Four power capacitors stand low in a cabinet, and each must come out alone through the door. This shelf carries them.
- Datum: the frame's middle, x to the right, y to the rear.
- Side rails stand 516 mm apart. Their ledges reach 26 mm inward, from y -145 to 145, with pilot holes at x ±243, y -135 and 35. The shelf slides in over them from the front.
- The floor lies 37.5 mm below the ledges. Its front edge, at y -250, is turned up to 0.5 mm above them, so the shelf comes in above this edge and is then let down.
- The cans are 125 mm across, at x -190.5 and 63.5, y -70, and at x -63.5 and 190.5, y 0.
- Each has a foot plate from 76 mm before its axis to 50 mm behind, 90 mm wide. Below it hangs a nut 26 mm across. Two 5.5 mm tapping screws hold it, 68 mm before the axis and 36 mm to each side.
- Load 12.5 kg.
- Cooling air rises from below.
- The cabinet's shelves share a pattern of 6 mm holes for cable ties in the front lip: pairs 14 mm apart at x ±14, ±187.5 and ±238, 15 mm below the shelf's top.
- 150 a year.

I fold the shelf from 2 mm galvanised sheet, laser cut, with a 25 mm lip down at front and rear. The load is 12.5 x 9.81 = 123 N over 464 mm between the ledges. Even if it all stood in the middle, the two lips alone would see 123 x 464 / 4 / 417 = 34 N/mm².

The shelf is 504 mm wide, 6 mm clear of each rail, and 200 mm deep, from y -150 to 50, which just holds all the feet. The rear lip is cut away at both ends so that it passes the ledges as the shelf is let down.

Each can's nut drops into a 30 mm hole, and its foot's screws bite into 4.4 mm pilot holes in front of the can. Twelve slots of 12 x 36 mm, before or behind the feet, let air through.

Only three slotted holes hold the shelf on its ledges. The right rear can stands over the fourth corner. The slots allow 4 mm sideways for the spacing of the rails.

The part in FreeCAD (millimetres):

```python
"""Capacitor shelf, about its own middle, with its top on z = 0. Its y = 0 lies at y -50 from the frame's middle."""

import math
import FreeCAD as App
import Part
from FreeCAD import Vector

SHEET = 2  # frame, door, panels, plinth, rails, shelves
SETTING = 4  # travel in the slots of what is set at assembly
PILOT, PASS = 4.4, 6  # for the 5.5 tapping screws of the racks
WIDTH = 600
POST = 40  # section of the uprights and rim of the pans
GRID = 25
RAIL_X = WIDTH / 2 - POST  # the uprights' inner faces
RAIL_FACE, RACK_W = RAIL_X - SHEET, 504  # shelves and plates pass 6 clear of the rails, and are screwed from the door
LEDGE_W = 26
SHELF_D = 200
SHELF_LIP = 25
SHELF_SCREW = (243, 85)
SHELF_TIE_X, SHELF_TIE_Z, TIE_HOLES = (14, 187.5, 238), 15, 14  # pairs of holes in the shelves' lips
STEPS = 4
CAN_PITCH = 127
CAN_ROWS = (-20, 50)
CANS = [(CAN_PITCH * (k - (STEPS - 1) / 2), CAN_ROWS[k % 2]) for k in range(STEPS)]
CAN_FOOT_SCREWS = [(-36, -68), (36, -68)]
CAN_NUT_HOLE = 30


def span(size, middle=0):
    return middle - size / 2, middle + size / 2


def corners(x, y):
    return [(i * x, j * y) for i in (-1, 1) for j in (-1, 1)]


def block(x, y, z):
    """A box between the limits x, y and z."""
    size = [abs(b - a) for a, b in (x, y, z)]
    return Part.makeBox(*size, Vector(min(x), min(y), min(z)))


def pad(w, h, r, z, at):
    """Rounded rectangles, extruded between the heights z."""
    pads = []
    for x, y in at:
        box = block(span(w, x), span(h, y), z)
        upright = [e for e in box.Edges if e.BoundBox.ZLength > abs(z[1] - z[0]) / 2]
        pads.append(box.makeFillet(r, upright))
    return pads


def drill(d, at, direction, depth):
    """Holes from the points given, to a depth."""
    return [Part.makeCylinder(d / 2, depth, Vector(*p), direction) for p in at]


def setting_slots(d, at, depth):
    """Slots along x, to the depth given on both sides of z = 0."""
    slots = []
    r = d / 2
    for x, y in at:
        x0, x1 = span(SETTING, x)
        a, b = Vector(x0, y - r, -depth), Vector(x1, y - r, -depth)
        c, e = Vector(x1, y + r, -depth), Vector(x0, y + r, -depth)
        outline = Part.Wire([
            Part.LineSegment(a, b).toShape(),
            Part.Arc(b, Vector(x1 + r, y, -depth), c).toShape(),
            Part.LineSegment(c, e).toShape(),
            Part.Arc(e, Vector(x0 - r, y, -depth), a).toShape(),
        ])
        slots.append(Part.Face(outline).extrude(Vector(0, 0, 2 * depth)))
    return slots


def tray(w, h, t, lip):
    """A sheet w x h with its face on z = 0. Its -y and its +y edge are folded down by lip, to an inside radius of t."""
    y = h / 2
    section = [(-y, -lip), (-y, 0), (y, 0), (y, -lip), (y - t, -lip), (y - t, -t), (t - y, -t), (t - y, -lip)]
    points = [Vector(-w / 2, *p) for p in section]
    sheet = Part.Face(Part.makePolygon(points + points[:1])).extrude(Vector(w, 0, 0))
    for z, r in ((0, 2 * t), (-t, t)):
        bends = [e for e in sheet.Edges
                 if e.BoundBox.XLength > w - 1 and e.BoundBox.YLength < 1 and abs(e.CenterOfMass.z - z) < 0.001]
        sheet = sheet.makeFillet(r, bends)
    return sheet


SHELF_SCREWS = [corners(*SHELF_SCREW)[:3], *[corners(*SHELF_SCREW)[::2]] * 2]  # a can stands over the lowest shelf's fourth corner
screws = SHELF_SCREWS[0]
notch = SHELF_LIP
d = CAN_NUT_HOLE
holes = [(x, y, 0) for x, y in CANS]
pilots = [(x + dx, y + dy, 0) for x, y in CANS for dx, dy in CAN_FOOT_SCREWS]
vents = [(x + GRID * k, -math.copysign(62, y)) for x, y in CANS for k in (-1, 0, 1)]
ties = [(x, -SHELF_D / 2, -SHELF_TIE_Z) for at in SHELF_TIE_X for s in (-1, 1) for x in span(TIE_HOLES, s * at)]

part = tray(RACK_W, SHELF_D, SHEET, SHELF_LIP)
cuts = drill(PASS, ties, Vector(0, 1, 0), SHEET)  # for cable ties
for s in (-1, 1):
    cuts.append(block((s * (RAIL_FACE - LEDGE_W - SETTING), s * RACK_W / 2), (SHELF_D / 2 - 2 * SHEET, SHELF_D / 2), (-notch, 0)))
cuts += setting_slots(PASS, screws, SHEET)
cuts += drill(d, holes, Vector(0, 0, -1), SHEET)
cuts += drill(PILOT, pilots, Vector(0, 0, -1), SHEET)
cuts += pad(12, 36, 5, (-SHEET, 0), vents)

result = part.cut(cuts)
Part.show(result)
```
